- Two aluminium bars meet at 90° on a mitre in each corner of a filter frame. This part holds the corner together and keeps it square while the filter is filled, potted and carried.
- It sits in a slot that runs round the outside of both bars. Measured from the frame's outer faces, the slot starts 1.2 mm in and ends at a 1.2 mm web, 4.5 mm in.
- The slot is 66.6 mm high. Lips along its top and bottom leave a mouth 58 mm high, centred.
- Hooks use the same slot from 135 mm off the corner onward.
- It must slide in freely, then be tightened from outside with a hand tool. Nothing may stand proud of the frame.
- Load: the 6 kg filter hung from one corner, 60 N along a bar.
- Indoors, 5 to 40 °C, wiped with isopropyl alcohol.
- 8,000 a year.

An angle that slides into both slots and then jams itself there needs no hole in the frame. Stock 35 x 35 x 3 mm angle in 6063-T6 already has the right section, so each key is one 66 mm length sawn off and tapped. It has 0.6 mm of play in height and 0.3 mm in thickness.

Each leg has two M3 threads. Set screws in them push on the web and force the key out against the lips, which overlap it by 4 mm at top and bottom. The threads are 36 mm apart, so a hex key reaches both through the 58 mm mouth. The 3 mm wall gives six turns of thread.

To hold 60 N by friction at 0.2, on web and lips, each screw must press with 60/(2 x 2 x 0.2) = 75 N, a light turn for M3. The other leg bends between its screws, 24 mm out, and the inner corner: 60 x 21/(66 x 3²/6) = 13 MPa, far below yield.

The model, in build123d:

```python
"""Corner key. Its set screws bear on the frame's web, and so clamp it against the lips.

The origin is the key's outer corner at mid-height, 1.2 mm in from both outer faces of the frame.
"""

from build123d import *

KEY_LEG, KEY_H, KEY_T = 35, 66, 3
KEY_SCREW_AT = 24
KEY_SCREW_PITCH = 36
KEY_SCREWS = [leg * at for leg in (Pos(KEY_SCREW_AT, 0) * Rot(90, 0, 0), Pos(0, KEY_SCREW_AT) * Rot(90, -90, 0))
              for at in GridLocations(0, KEY_SCREW_PITCH, 1, 2)]

with BuildPart() as p:
    with BuildSketch():
        Polygon((0, 0), (KEY_LEG, 0), (KEY_LEG, KEY_T), (KEY_T, KEY_T), (KEY_T, KEY_LEG), (0, KEY_LEG), align=None)
    extrude(amount=KEY_H / 2, both=True)
    with Locations(KEY_SCREWS):
        Hole(1.5, KEY_T)  # M3

result = p.part
```
